The front wall of a small electronics backpack lies between a trunk brace's hard back and a metal tray that carries battery and boards. The bag behind it is 280 mm wide and 378 mm high, with a flat bottom and upper corners of 105 mm radius; a zip joins the two round the sides and the top, and a flange of the tray closes the bottom. Four screws hold the tray to the brace, 70 mm either side of the middle, 25 and 285 mm above the bottom edge. Each runs through a 10 mm round metal spacer, which can be cut to any length. Two shoulder straps, 66 mm wide, are sewn on near the top and help carry the trunk's 6 kg. Their lower ends, 25 mm webbings, are sewn to the panel's two sides, about 105 mm above the bottom edge. Make five a year for indoor use.

Padded cloth, 5 mm thick, is soft enough to take up small errors between brace and tray, and the zip and straps can be sewn straight to it. It is cut flat to the bag's outline, with the same 105 mm corners, so that the zip runs round without a step.

Cloth must not sit in a screwed joint, because it settles and the screws go slack. So the panel has four holes of 10.4 mm, and the metal spacers pass through with 0.2 mm all round. Cut to the same 5 mm, they carry the screws' clamping, and the tray's load goes past the cloth into the brace. The panel itself then carries only the straps and the bag.

The part in CadQuery (millimetres):

```python
"""Pack panel, placed as worn: z is the height above the floor, with the panel's bottom edge at 1100; x = 0 is its middle, and y runs from the brace to the tray."""

import cadquery as cq

SHELL_T = 3
BACK_Y = 109
PANEL_Y = BACK_Y + SHELL_T + 0.1
PANEL_T = 5
PACK_HALF = 140
PACK_BOTTOM = 1100
PACK_TOP = 1478
PACK_ARCH = 105
TRAY_SCREWS, SPACER_D = [(x, z) for x in (-70, 70) for z in (1125, 1385)], 10  # spacers carry the screws' pull through the padded panel


def pack_panel():
    return (
        cq.Workplane("XZ", origin=(0, PANEL_Y, PACK_BOTTOM))
        .rect(2 * PACK_HALF, PACK_TOP - PACK_BOTTOM, centered=(True, False))
        .extrude(-PANEL_T)
        .edges("|Y").edges(">Z").fillet(PACK_ARCH)
        .edges("|Y").edges("<Z").fillet(2)
        .pushPoints([(x, z - PACK_BOTTOM) for x, z in TRAY_SCREWS])
        .circle((SPACER_D + 0.4) / 2)
        .cutBlind(-PANEL_T)
    )


result = pack_panel()
```
